On the left winding form, a 16 mm lift must swing a lead guide 17 degrees toward the rotor, and the way down must swing it back. From the guide's pivot, the guide's 4 mm pin rests 28 mm up and 1 mm left, its tail 9.5 mm down and 5.8 mm left; fixed 5 mm bushes stand 24 and 32 mm up, 9.5 mm left, and guide the part between faces 3.5 and 7.6 mm behind the guide's middle, while a form plate stands 15 mm left. The form's side lies 3.5 mm in front of that middle, the pivot's head, 9 mm across, reaches 7.5 mm behind it, and the block in front of the bushes begins 9 mm up. A push pin, 5 mm across, lifts at 10.5 mm left and 5.5 mm behind that middle with 150 to 240 N, and a 5 mm spring presses down at 9.8 mm left, in the middle; the guide's pin needs 60 N on the way and 155 N over the last 4 mm, and 40 parts are needed a year.

One even slope would leave hardly any force to spare at the end, so the flank has two. The first, at 31 degrees, swings the guide quickly; the last 4.5 mm, at 10 degrees, press hard. With friction of 0.15 on flank and back, the weakest lift presses sideways on the pin with 150/(tan 39.3° + 0.15) = 155 N and then 150/(tan 18.5° + 0.15) = 310 N.

- Plate: 4 mm thick, with 0.05 mm of play at each face. Its back slides on the form plate, which takes the flank's side thrust.
- Slot: 5.2 mm wide and 29.5 mm long, it runs on both bushes. Its ends stop the cam at 0 and 16.5 mm.
- Foot: 5 mm high, it reaches sideways past the guide's tail to seat the spring. The push pin meets it directly below the plate, so the lift goes straight up. Its side slopes by 15 degrees and pushes the guide's tail back on the way down.

The shape is milled from 42CrMo4, then hardened and polished.

The model, in build123d:

```python
"""Left cam. From the guide's pivot, x points up, y left and z to the front."""

import math
from build123d import *

FORM_ROWS = [(5.8, 34, 42, 3), (28, 54, 100, 5), (50, 54, 100, 5)]  # the winding form: distance from the rotor's axis, width, height, corner
FORM_BACK, FORM_W, FORM_H = FORM_ROWS[-1][:3]
LEAD_PIVOT = (-42, 35)
LEAD_SWING = 17
LEAD_ROOM = 7
CAM_PLAY = 0.05
LEAD_BLOCK_SCREWS, LEAD_SPRING = [(24, 9.5), (32, 9.5)], (9.8, -9.5, 19)  # from the guide's pivot
CAM_T, CAM_STROKE, CAM_RESERVE, CAM_FOOT, CAM_STEM, CAM_BUSH = 4, 16, 0.5, (-13, -8), 5.6, (5, 7.5, 6)  # the bush's neck, flange and length
CAM_PIN, CAM_PIN_AT, CAM_WEDGE = (4, 10), (28, 1), (10, 4.5)  # angle and length of the flank's last stretch, which presses hard
CAM_RETURN = 15
ADD, CUT = Mode.ADD, Mode.SUBTRACT
X, Y, Z = Vector(1, 0, 0), Vector(0, 1, 0), Vector(0, 0, 1)
ORIGIN = [(0, 0, 0)]


def aim(at, way, across=None):
    """A place whose z points along way."""
    return Plane(origin=at, z_dir=way, x_dir=across or (Y if abs(Vector(way).X) > 0.9 else X - Vector(way) * Vector(way).X)).location


def boss(d, length, places=ORIGIN, way=Z, mode=ADD):
    with Locations(*[aim(p, way) for p in places]):
        Cylinder(d / 2, length, align=(Align.CENTER, Align.CENTER, Align.MIN), mode=mode)


def drill(d, depth, places=ORIGIN, way=Z):
    boss(d, depth, places, way, CUT)


def outline(corners):
    """A sketch through corners (u, v) or (u, v, radius)."""
    points = [c[:2] for c in corners]
    turn = sum(a[0] * b[1] - b[0] * a[1] for a, b in zip(points, points[1:] + points[:1]))
    with BuildSketch(mode=Mode.PRIVATE) as shape:
        Polygon(*(points if turn > 0 else points[::-1]), align=None)
        for u, v, radius in (c for c in corners if len(c) > 2):
            fillet(shape.vertices().sort_by_distance((u, v, 0))[0], radius)
    return shape.sketch


def slot(length, width, at=(0, 0), angle=0):
    with BuildSketch(mode=Mode.PRIVATE) as shape:
        with Locations(at):
            SlotOverall(length, width, rotation=angle)
    return shape.sketch


def prism(sketch, start, end, plane=Plane.XY, mode=ADD):
    extrude(plane.offset(start) * sketch, amount=end - start, dir=plane.z_dir, mode=mode)


def cam_flank():
    """Where the guide's pin runs: a quick approach, the knee, then the wedge; it goes on a little at both ends."""
    (angle, length), rest, r = CAM_WEDGE, Vector(CAM_PIN_AT), CAM_PIN[0] / 2
    home, wedge = rest.rotate(Axis.Z, -LEAD_SWING) - X * CAM_STROKE, X.rotate(Axis.Z, angle)
    knee = home + wedge * length
    ramp = (rest - knee).normalized()
    off_ramp, off_wedge = Z.cross(ramp), Z.cross(wedge)
    return [tuple(at)[:2] for at in (rest + ramp * 3 + off_ramp * (r + CAM_PLAY), knee + (off_ramp + off_wedge) * r / (1 + ramp.dot(wedge)), home - wedge * 4 + off_wedge * r)]


def make_right_cam():
    """The pusher lifts it by its foot and its back runs on the form plate; its flank swings the lead guide in.
    The spring brings it down again, and the foot's side pushes the guide's tail back. From the guide's pivot, x points up and y away from the rotor."""
    (low, along), (high, _) = LEAD_BLOCK_SCREWS
    back, face, neck, travel = FORM_BACK - LEAD_PIVOT[1] - CAM_PLAY, LEAD_ROOM / 2 + CAM_PLAY, CAM_BUSH[0] + 0.2, CAM_STROKE + CAM_RESERVE
    (under, over), (start, knee, end) = CAM_FOOT, cam_flank()
    heel = (under, CAM_STEM + (over - under) * math.tan(math.radians(CAM_RETURN)))
    with BuildPart() as cam:
        prism(outline([(under, back), (38, back, 1), (38, start[1], 1), (*start, 4), (*knee, 4), (*end, 1), (CAM_STEM, CAM_STEM, 3.5), (over, CAM_STEM), heel]), face, face + CAM_T)
        prism(outline([(under, back), (over, back), (over, CAM_STEM), heel]), 0.1 - LEAD_ROOM / 2, face)
        drill(5.2, over - LEAD_SPRING[1], [(LEAD_SPRING[1], LEAD_SPRING[0], 0)], X)
        with Locations(aim((LEAD_SPRING[1], LEAD_SPRING[0], 0), -X)):
            Cone(2.6, 0, 2.6 / math.tan(math.radians(59)), align=(Align.CENTER, Align.CENTER, Align.MIN), mode=CUT)  # the spring seat ends in the drill point
        prism(slot(high - low + travel + CAM_BUSH[0], neck, ((high + low - travel) / 2, along)), face, face + CAM_T, mode=CUT)  # its ends are the stops
    return cam.part


with BuildPart() as cam:
    mirror(make_right_cam(), Plane.XY)

result = cam.part
```
